Needed: 1,200 worms a year for the slow joints of a small robot, which must stay put when the motor is off. Each drives a throated bronze wheel, made for a single-start right-hand worm of module 1 and 10 mm pitch diameter. With the wheel's centre as zero, the worm turns in bronze bushes: one of 6.01 mm bore from -11 to -6.5, the other of 7.01 mm from 12.8 to 18.8, and their faces take its thrust. A shim behind the larger one, the thrust bush, is chosen to leave the worm 0.1 to 0.15 mm of end play. The worm enters through a 12 mm hole from the motor's side. The motor's 4 mm shaft, 3.5 over its flat from 7 to 18, gives 0.75 N m and must carry no thrust, while the wheel pushes along the worm with up to 533 N in grease.

The thread's lead angle is only 5.7 degrees: 3.14 mm of lead on 31.4 mm of circumference. With the friction of the thrust faces the worm locks down to a friction of about 0.05, so no brake is needed.

I turn it from 16MnCr5, case harden the thread for sliding on bronze, and grind the journals afterwards to 5.97 and 6.97 mm. The thread's outside is 11.9 mm, which just passes the 12 mm hole.

A 10.5 mm collar meets the larger bush, and a shoulder the smaller one; together they leave 0.13 mm of end play. In a plain corner between journal and thrust face, a grinding wheel leaves a radius. With only 0.02 mm of room round the journal, the bush's edge would ride on that radius before the faces meet. So each journal has a relief groove beside its face, 0.5 mm wide and 0.1 mm deep, where the wheel runs out. The motor drives through a broached D-bore, 10.5 mm long and 0.05 mm loose, so the worm floats along the shaft and its thrust stays in the bushes. Beyond the D the bore opens to 4.2 mm right through, which lets the broach pass. The thinnest wall, at the small journal, is 0.9 mm, or 0.8 mm under the relief groove, and carries no motor torque.

The model, in CadQuery:

```python
"""Heavy worm. It floats on the motor's flat, which bears 130 MPa at the current limit; its thrust goes to the bushes alone. Its thread is case hardened, and its journals are then ground."""

import math
import cadquery as cq

MOTOR_BOSS = 12
MOTOR_SHAFT = 4
MOTOR_FLAT = 3.5
MOTOR_OUT = 14
WORM_PD = 10
HEAVY_M = 1
BLOCK_FRONT = -11
BLOCK_REAR = 21
THRUST_AT = 12.8


def d_shape(d, over_flat, z):
    """A round with one flat, which faces +x."""
    x = over_flat - d / 2
    y = math.sqrt(d * d / 4 - x * x)
    return cq.Workplane("XY", origin=(0, 0, z)).moveTo(x, y).threePointArc((-d / 2, 0), (x, -y)).close()


WORM_END, WORM_NECK, WORM_COLLAR, WORM_NOSE = 18.5, 11, THRUST_AT - 0.08, 6  # the end play is set by the shim behind the thrust bush
RUNOUT_LONG, RUNOUT_DEEP = 0.5, 0.1  # relief groove in each journal beside its thrust face, where the grinding wheel runs out
WORM_OD, WORM_ROOT, WORM_LEAD = MOTOR_BOSS - 0.1, WORM_PD - 2.5 * HEAVY_M, math.pi * HEAVY_M  # it just passes the thrust bush's seat
WORM_GAP = WORM_LEAD / 2 - 2.5 * HEAVY_M * math.tan(math.radians(20)) + 0.04  # at the groove's root
WORM_FLAT, WORM_RELIEF = (BLOCK_REAR - MOTOR_OUT, WORM_END - 1), MOTOR_SHAFT + 0.2  # the bore is a D over this span, and round beyond it
WORM_BLANK = [(0, BLOCK_FRONT), (WORM_NOSE - 0.6, BLOCK_FRONT), (WORM_NOSE - 0.03, BLOCK_FRONT + 0.3), (WORM_NOSE - 0.03, -6.45 - RUNOUT_LONG), (WORM_NOSE - 0.03 - 2 * RUNOUT_DEEP, -6.45 - RUNOUT_LONG),
              (WORM_NOSE - 0.03 - 2 * RUNOUT_DEEP, -6.45), (WORM_ROOT + 1.2, -6.45), (WORM_OD, -4.95), (WORM_OD, 4.5),
              (WORM_ROOT - 0.2, 6.4), (WORM_ROOT - 0.2, WORM_NECK), (10.5, WORM_NECK), (10.5, WORM_COLLAR), (6.97 - 2 * RUNOUT_DEEP, WORM_COLLAR),
              (6.97 - 2 * RUNOUT_DEEP, WORM_COLLAR + RUNOUT_LONG), (6.97, WORM_COLLAR + RUNOUT_LONG), (6.97, WORM_END - 0.3), (6.4, WORM_END), (0, WORM_END)]

worm = cq.Workplane("XZ").polyline([(d / 2, z) for d, z in WORM_BLANK]).close().revolve(360, (0, 0, 0), (0, 1, 0))

r0, r1 = WORM_ROOT / 2, WORM_OD / 2 + 0.2
top = WORM_GAP / 2 + (r1 - r0) * math.tan(math.radians(20))
helix = cq.Workplane(obj=cq.Wire.makeHelix(WORM_LEAD, WORM_LEAD, WORM_PD / 2))
turn = (
    cq.Workplane("XZ")
    .polyline([(r0, -WORM_GAP / 2), (r1, -top), (r1, top), (r0, WORM_GAP / 2)])
    .close()
    .sweep(helix, isFrenet=True, clean=False)
)
for k in range(-4, 2):  # single start, right hand
    worm = worm.cut(turn.translate((0, 0, (k + 0.5) * WORM_LEAD)), clean=False)

worm = (
    worm
    .cut(d_shape(MOTOR_SHAFT + 0.04, MOTOR_FLAT + 0.04, WORM_FLAT[0]).extrude(WORM_FLAT[1] - WORM_FLAT[0]))
    .cut(cq.Workplane("XY", origin=(0, 0, BLOCK_FRONT)).circle(WORM_RELIEF / 2).extrude(WORM_FLAT[0] - BLOCK_FRONT))
    .cut(cq.Workplane("XY", origin=(0, 0, WORM_FLAT[1])).circle(WORM_RELIEF / 2).extrude(WORM_END - WORM_FLAT[1]))
)

result = worm
```
